- Two of these bars, one above the other, tie together the two forks and the two side plates of a lift carriage.
- Datum: the carriage's middle (x = 0) and the fork face, against which pallets stand (y = 0, to the rear negative).
- Fork plates: upright, 25 mm thick, at x = ±95 to 120 and ±260 to 285. They reach from y = 0 to at least −84 and may be notched.
- Side plates: inner faces at x = ±370.
- Load: up to 3.1 kN along y at each end, either way, from a load presser on the side plates.
- Hoses hang from pulleys at x = ±318, y = −71. Their clamp is 62 mm wide and 30 high, holds them 54 mm from its foot and has two M6 screws, 48 mm apart across the truck.
- Nothing may stand proud of the fork face.
- All neighbours are structural steel. 120 a year.

The hoses settle the thickness. They hang 71 mm behind the fork face and their clamp takes 54, which leaves 17. A 20 mm bar flush with that face holds them 3 mm further back, which the hoses take up, so the clamp needs no packing.

The load bends the free end between the outer fork plate and the side plate: 3,100 N x 85 mm = 264 N m. A bar 80 mm high and 20 thick takes that at 49 MPa. The height also gives each fork plate a long weld. On the upper bar, the weld on the outer side of each outer fork plate must leave out the middle 40 mm, because the hose clamp's foot begins only 2 mm from the plate.

I saw it from 80 x 20 flat bar in S355, 740 mm long, so it fits between the side plates. It lies in notches in the fork plates and locates them while they are welded.

Four M6 holes, at x = ±294 and ±342, take the hose clamps. Only the upper bar uses them, but both are drilled, so there is one piece to make and store.

The part in build123d (millimetres):

```python
"""Carriage bar, drawn standing on end: z = 0 is the end at the brief's x = -370, x = 10 is the fork face, and y is the height on the carriage, from the bar's middle."""

from build123d import *

PULLEY_X = 318
CLAMP_BOLTS = 48
BAR_HALF = 370
BAR_H = 80
BAR_T = 20
X = (1, 0, 0)
Z = (0, 0, 1)
SIDES = (1, -1)


def at(x=0, y=0, z=0, axis=Z, turn=0):
    """A place whose z runs along axis; where that lies level, its y points up."""
    across = X if axis[2] else (-axis[1], axis[0], 0)
    return Location(Plane((x, y, z), x_dir=across, z_dir=axis)) * Rot(0, 0, turn)


def rod(diameter, length, *places, mode=Mode.ADD):
    with Locations(*(places or [at()])):
        Cylinder(diameter / 2, length, align=(Align.CENTER, Align.CENTER, Align.MIN), mode=mode)


def bore(diameter, length, *places):
    rod(diameter, length, *places, mode=Mode.SUBTRACT)


CLAMP_HOLE_XS = [side * PULLEY_X + end * CLAMP_BOLTS / 2 for side in SIDES for end in SIDES]

with BuildPart() as bar:
    with BuildSketch():
        Rectangle(BAR_T, BAR_H)
    extrude(amount=2 * BAR_HALF)
    bore(6, BAR_T, *(at(-BAR_T / 2, 0, BAR_HALF + x, X) for x in CLAMP_HOLE_XS))

result = bar.part
```
